This is the foot of a hand-pulled potato cutter that stands loose on a kitchen counter; 1,500 are needed a year. Measured from the column's axis at counter level, it holds a vertical 28 mm tube, turned down to 27.9 mm over its lowest 47.5 mm, whose lower end sits 18 mm up and which has a flat on its rear side, 13 mm from the axis and centred 52 mm up. A bowl, 150 mm across the base and 180 mm across the rim, stands on the counter centred 116 mm ahead and goes in from the front, and the base must keep it there. The hand's pull puts up to 185 N·m into the tube, tipping it forward, while the user's other hand presses down at the rear with up to 150 N. Keep within 60 mm behind the axis, 240 mm ahead and 250 mm of width; it gets wet daily.

The base has to resist tipping, so weight is useful and I cast it solid in grey iron, in sand, and powder coat it. A ring 226 mm across and 25 mm high reaches 216 mm ahead of the column, which puts the tipping edge far forward. That isn't enough for the base to stand loose: 150 N pressed at the rear edge, 250 mm behind the front one, gives 37.5 N·m, and the whole cutter's weight of about 12 kg gives some 18 N·m, so a full pull of 185 N·m is about 130 N·m too much and tips it. Even a base that filled the room allowed, 240 mm ahead and 60 mm behind, would hold only about 66 N·m at this weight, so the cutter can't stand loose as asked: it has to be bolted down, and the buyer must agree to that first. For this each rear foot has a 9 mm hole down through it, 12 mm behind the column's axis and 75 mm to the side, for an M8 bolt through the counter; the two bolts then hold about 370 N each, even with no hand on the base. Its opening is centred on the bowl and grows from 164 mm at the counter to 167 mm at the top. That leaves the bowl about 5 mm of play and gives the sand its draft.

Two rear feet spread to 93 mm either side and give the steadying hand a place to press. The socket rises to 65 mm, so 47 mm of tube is held in a 28 mm bore, with about 9 mm of iron round it. An M8 hole from behind, 52 mm up, takes a screw that bears on the tube's flat and stops it turning. The underside is milled level so that the base doesn't rock.

CAD program (CadQuery, mm):

```python
"""Base."""

from math import hypot, radians, sqrt, tan
import cadquery as cq

STOCK, DRAFT = 2, 2  # machining stock and draft of the iron castings
BASE_H, BASE_DRAFT = 25, 3
RING_X, RING_R = 103, 113
BOWL_X, BOWL_R = 116, 82
FEET = [(-34, 0), (-27, 93), (0, 93), (30, 66)]
STEP_R, STEP_Z = 26.5, 38
SOCKET_R, SOCKET_Z = 23.5, 65
RIB_X, RIB_R, RIB_H = -21.5, 8, 18
COLUMN_D = 28
COLUMN_Z = 18
BASE_SCREW_Z = 52
BOLT_X, BOLT_Y, BOLT_HOLE = -12, 75, 9  # M8 bolts hold the rear feet down to the counter


def ring_meeting(start, end):
    """The point where the line from start to end enters the ring."""
    length = hypot(end[0] - start[0], end[1] - start[1])
    ux, uy = (end[0] - start[0]) / length, (end[1] - start[1]) / length
    dx, dy = start[0] - RING_X, start[1]
    along = dx * ux + dy * uy
    t = -along - sqrt(along**2 - (dx**2 + dy**2 - RING_R**2))
    return start[0] + t * ux, start[1] + t * uy


def post(radius, height, edge=2, root=3):
    """A round cast boss on z = 0: drafted, rounded at its top and blended at its root."""
    top = radius - height * tan(radians(DRAFT))
    side = (
        cq.Sketch()
        .polygon([
            (0, -1), (radius + root, -1), (radius + root, 0),
            (radius, 0), (top, height), (0, height), (0, -1),
        ])
        .vertices(cq.selectors.NearestToPointSelector((radius, 0, 0)))
        .fillet(root)
        .reset()
        .vertices(cq.selectors.NearestToPointSelector((top, height, 0)))
        .fillet(edge)
        .reset()
    )
    return cq.Workplane("XZ").placeSketch(side).revolve(360, (0, 0, 0), (0, 1, 0))


def base_casting():
    heel, toe, corner, inner = FEET
    x, y = ring_meeting(corner, inner)
    plan = (
        cq.Sketch()
        .arc((x, -y), (RING_X + RING_R, 0), (x, y))
        .segment(corner)
        .segment(toe)
        .segment(heel)
        .segment((toe[0], -toe[1]))
        .segment((corner[0], -corner[1]))
        .close()
        .assemble()
        .reset()
        .vertices()
        .fillet(12)
        .reset()
    )
    bowl = cq.Workplane(
        obj=cq.Solid.makeCone(
            BOWL_R, BOWL_R + 1.5, BASE_H + STOCK, cq.Vector(BOWL_X, 0, -STOCK), cq.Vector(0, 0, 1)
        )
    )
    return (
        cq.Workplane("XY", origin=(0, 0, -STOCK))
        .placeSketch(plan)
        .extrude(BASE_H + STOCK, taper=BASE_DRAFT)
        .cut(bowl)
        .edges(">Z")
        .fillet(2.5)
        .union(post(STEP_R, STEP_Z - BASE_H, 1.5, 3).translate((0, 0, BASE_H)))
        .union(post(SOCKET_R, SOCKET_Z + STOCK - STEP_Z, 3, 1).translate((0, 0, STEP_Z)))
        .union(post(RIB_R, RIB_H, 3, 1).translate((RIB_X, 0, BASE_H)))  # rib under the column screw
    )


machined = cq.Workplane("XY").box(600, 600, SOCKET_Z, centered=(True, True, False))
column = cq.Workplane("XY", origin=(0, 0, COLUMN_Z)).circle(COLUMN_D / 2).extrude(SOCKET_Z - COLUMN_Z)
screw = cq.Workplane("YZ", origin=(0, 0, BASE_SCREW_Z)).circle(4).extrude(-30)
bolts = cq.Workplane("XY").pushPoints([(BOLT_X, -BOLT_Y), (BOLT_X, BOLT_Y)]).circle(BOLT_HOLE / 2).extrude(SOCKET_Z)

result = base_casting().intersect(machined).cut(column).cut(screw).cut(bolts)
```
